A robot gripper closes when a screw draws a nut toward its palm, and the grip must hold with the power off. Take the palm's rear face as zero, fingers positive. A mitre gear with a 5 mm bore drives the screw from −57.2 to −48.6 mm. A hollow spindle, 7.04 mm inside, surrounds it from −48.1 to −7 mm. A thrust bearing, 6 x 12 x 4.5 mm, lies against the palm from behind, and the palm is 9 mm thick with a 6.2 mm hole. The M6 nut is 8 mm thick and its middle travels from 14.6 to 29.7 mm. Beyond it come a 4 mm rubber ring and a 3 mm locknut. Expect 180 N of pull and 0.27 N·m. One a year, greased.

Holding without power depends on the thread, which the nut sets. M6 with its 1 mm pitch has a lead angle of 3.4°, below the friction angle of greased metal, so the fingers can't push the nut back.

The screw is turned from 303 stainless in one piece, 97.7 mm long. A 4.98 mm seat takes the gear. Then comes a 6.98 mm journal, 41.7 mm long, ground so that it runs freely in the spindle. A 10 mm collar presses on the thrust bearing and takes the grip there, which keeps it off the gears. Past it, 5.98 mm passes through bearing and palm.

A 4.6 mm relief lets the threading tool run out. It is the weakest section: 180 N / 16.6 mm² = 11 MPa of pull, and 270 N·mm / 19.1 mm³ = 14 MPa of twist. The thread is 32.7 mm long, enough for the nut's travel, the rubber ring and the locknut. A slender bar bends under the tool, and the ends stand 49 and 46 mm out from the collar, at least seven times their thickness. So the screw is turned and ground on centres, with a 1.6 mm centre hole in each end, which the model leaves out.

The model, in build123d:

```python
"""Grip screw at its finished size. z = 0 is its gear end, 56 mm behind the palm's rear face, and z runs toward the fingers. Seat for the mitre gear, journal (stock, here 0, is what is left on it for grinding), thrust collar, journal and M6 thread."""

from math import cos, radians, sin, sqrt
from build123d import *

MITRE_X = 30
MITRE_BACK = 12.4
SMALL_SHAFT = 5
GEAR_X = 78
GEAR_T = 6
DISC_T = 7
GRIP_JOURNAL = 7
GRIP_THRUST = (6, 12, 4.5)
GRIP_BUFFER = (6, 10, 4)
PALM_X = GEAR_X + GEAR_T + DISC_T
PALM_T = 9
PIVOT_X = PALM_X + 5
PIVOTS = (13, 24)
MID_PIN = 38
DRIVE_LINK, NUT_PIN, NUT_T, OPEN_ANGLE = 30, 8, 8, 18


def nut_place(angle):
    """How far the gripper's nut lies beyond the pivots when the finger links lean out by this angle."""
    out = PIVOTS[1] + MID_PIN * sin(radians(angle)) - NUT_PIN
    return MID_PIN * cos(radians(angle)) - sqrt(DRIVE_LINK**2 - out**2)


NUT_OPEN = nut_place(OPEN_ANGLE)


def turned(steps, bores=(), start=0, edge=0.4):
    """Half section about z. Steps and bores run upward from start as (diameter, length); a third figure is that step's own chamfer."""
    def run(stack):
        z, points = start, []
        for d, long, *own in stack:
            points += [(d / 2, z, *(own or [edge])), (d / 2, z + long, *(own or [edge]))]
            z += long
        return points

    corners = run(steps) + run(bores or [(0, sum(s[1] for s in steps))])[::-1]
    points = []
    for a, b, c in zip(corners[-1:] + corners, corners, corners[1:] + corners[:1]):
        here, back, on = Vector(b[:2]), Vector(a[:2]) - Vector(b[:2]), Vector(c[:2]) - Vector(b[:2])
        size = min(b[2], 0.35 * back.length, 0.35 * on.length) if b[2] <= edge else b[2]
        broken = b[0] > 0 and on.cross(back).Z > 0 and size > 0.1
        points += [here + back.normalized() * size, here + on.normalized() * size] if broken else [here]
    with BuildSketch(Plane.XZ) as section:
        Polygon(*points, align=None)
    return section.sketch


STOP_NUT_X = PIVOT_X + NUT_OPEN + NUT_T / 2 + GRIP_BUFFER[2]  # the nut opens against rubber, so that it cannot jam
GRIP_SEAT, GRIP_RUN, GRIP_THREAD = MITRE_BACK - 5, GEAR_X + GEAR_T + 0.1 - MITRE_X - MITRE_BACK, STOP_NUT_X + 4 - PALM_X - PALM_T  # lengths along the screw
stock = 0

collar, thrust = MITRE_X + MITRE_BACK + GRIP_RUN, GRIP_THRUST[2]
with BuildPart() as screw:
    revolve(turned([(SMALL_SHAFT - 0.02, GRIP_SEAT), (GRIP_JOURNAL - 0.02 + stock, GRIP_RUN), (10, PALM_X - thrust - collar),
                    (5.98, thrust + PALM_T - 2), (4.6, 2), (6, GRIP_THREAD, 0.7)], edge=0.3), Axis.Z)

result = screw.part
```
